- Props the outer wall of a gear case on a boat's painted plywood deck. The case is bolted up on its far side only.
- Datum: the wall's lower front corner, on its outer face. The wall is 8 thick and 180 long, and its lower edge stands 2 above the deck. The deck begins about 7 behind the datum.
- The wall has two M3 threads, 25 and 61 from the front and 7 above the edge.
- Behind the wall lies the case's floor sheet, flush with the wall's edge and 0.3 from it, bedded in sealant. That joint runs the wall's whole length and should be covered.
- A cover plate begins 122 from the front. Raised screw heads start 27 above the edge.
- Carries less than 50 N of the case's weight.
- Open to spray.
- 3 pieces a year.

At three a year this should come from stock with a saw and a drill. A 15 x 15 x 2 angle in 6063-T6 does it: its 2 mm leg is exactly the gap between wall and deck.

One leg goes under the wall. From the outer face it reaches 13 inward: 8 under the wall, 0.3 across the joint and 4.7 under the floor sheet. It covers only the front 72 of the joint's 180. Along the other 108 the sheet's sealant must be smoothed over the joint before the case goes on the deck. The other leg lies against the wall's face and ends 13 above the edge, well below the screw heads. Two 3.4 holes match the M3 threads.

I cut it 72 long, which leaves 11 beyond the second screw and stays clear of the cover plate. Its front 7 stand out over the deck's edge. Spread over the other 65 x 15 mm, 50 N press on the plywood with 0.05 MPa, so the paint isn't marked. It is tumbled to take off the saw's burr, then anodised against the spray.

CAD program (CadQuery, mm):

```python
"""Foot angle.

The origin is the heel's front end, 2 below the brief's datum and 2 outside the wall's face.
x runs inward under the wall, y up, and z back from the wall's front.
"""

import cadquery as cq

CLEARANCE = {3: 3.4, 4: 4.5, 5: 5.5, 6: 6.6, 8: 9}
CASE_FRONT = -97
CASE_FOOT = -55
FOOT_ANGLE, FOOT_T, FOOT_LENGTH, FOOT_SCREWS = 15, 2, 72, (-72, -36)


def angle_outline(legs, thickness):
    """Section of an angle with its heel at the origin."""
    (a, b), t = legs, thickness
    return cq.Workplane("XY").polyline([(0, 0), (a, 0), (a, t), (t, t), (t, b), (0, b)]).close()


FOOT_SCREW_Y = CASE_FOOT + 7
FOOT_HOLES = [(FOOT_SCREW_Y - CASE_FOOT + FOOT_T, x - CASE_FRONT) for x in FOOT_SCREWS]

piece = angle_outline((FOOT_ANGLE, FOOT_ANGLE), FOOT_T).extrude(FOOT_LENGTH)
drills = cq.Workplane("YZ").pushPoints(FOOT_HOLES).circle(CLEARANCE[3] / 2).extrude(FOOT_T + 1)

result = piece.cut(drills)
```
